- Job: top section of the floor column of a sack manipulator. It carries the slewing arm's bearing cap and is the track for the arm's support rollers.
- Datum: column axis, with z = 0 at the top of the column tube, which is 159 mm outside with a 6 mm wall. The head is fixed to it for good.
- Cap: its 159 mm flange rests at z = 302. A spigot 132.9 mm across and 10 mm long reaches down from it. Twelve M6 screws on a 145 mm circle enter 14 mm.
- Below the spigot hangs the cap's 100 mm hub, which must pass freely.
- Rollers: two, 47 mm across and 24 mm wide, centred at z = 69, running all round on a 159 mm track. Each presses with up to 9.1 kN.
- A brake pad rubs on the same surface at z = 46.
- Bending at the foot: 4.8 kN m.
- Cement dust and damp. 300 a year.

The rollers decide the material. 9.1 kN on a 24 mm wide roller gives about 900 MPa of contact pressure, so I use C45 and induction-harden the track, which stays unpainted.

It is turned from thick tube, 159 mm outside and 131 mm inside. The 14 mm wall backs the track and leaves room for the screws: 3 mm of steel stays between each M6 thread and the cap's seat. The threads are 16 mm deep in 20 mm drillings, so a screw entering 14 mm can't bottom.

The seat is 133 mm across and 12 mm deep, 0.1 mm wider and 2 mm deeper than the spigot, so the cap lands on its flange. Seat and track are turned in one chucking and so run true to each other.

At the foot a 145 mm spigot, 10 mm long, drops into the column's 147 mm bore and centres the head to within 1 mm. Above it a 5 mm bevel takes the butt weld, which can be dressed flush. C45 needs preheating for that weld.

The model, in CadQuery:

```python
"""Column head."""

import cadquery as cq

LEAD = 1
M6_D, M6_PITCH = 6, 1
COLUMN_D = 159
COLUMN_TOP = 2200
HEAD_Z, HEAD_BORE, HEAD_SPIGOT_D, HEAD_SPIGOT_L, HEAD_BEVEL = 1880, 131, 145, 10, 5
CAP_SEAT_D = 133
CAP_FLANGE = 18
CAP_SPIGOT_L = 10
CAP_SCREWS = 12
CAP_PCD = 145
CAP_TAP_L = 16
CAP_DRILL_L = 20
HEAD_L = COLUMN_TOP - CAP_FLANGE - HEAD_Z
CAP_SEAT_L = CAP_SPIGOT_L + 2

rim, spigot, bore, seat = COLUMN_D / 2, HEAD_SPIGOT_D / 2, HEAD_BORE / 2, CAP_SEAT_D / 2

part = (
    cq.Workplane("XZ")
    .polyline([
        (bore, -HEAD_SPIGOT_L),
        (spigot - LEAD, -HEAD_SPIGOT_L),
        (spigot, LEAD - HEAD_SPIGOT_L),
        (spigot, 0),
        (rim - HEAD_BEVEL, 0),
        (rim, HEAD_BEVEL),
        (rim, HEAD_L - LEAD / 2),
        (rim - LEAD / 2, HEAD_L),
        (seat + LEAD, HEAD_L),
        (seat, HEAD_L - LEAD),
        (seat, HEAD_L - CAP_SEAT_L),
        (bore, HEAD_L - CAP_SEAT_L),
    ])
    .close()
    .revolve(360, (0, 0, 0), (0, 1, 0))
)

for d, depth in ((M6_D, CAP_TAP_L), (M6_D - M6_PITCH, CAP_DRILL_L)):
    part = (
        part.faces(">Z")
        .workplane(origin=(0, 0, HEAD_L))
        .polarArray(CAP_PCD / 2, 0, 360, CAP_SCREWS)
        .hole(d, depth)
    )

result = part
```
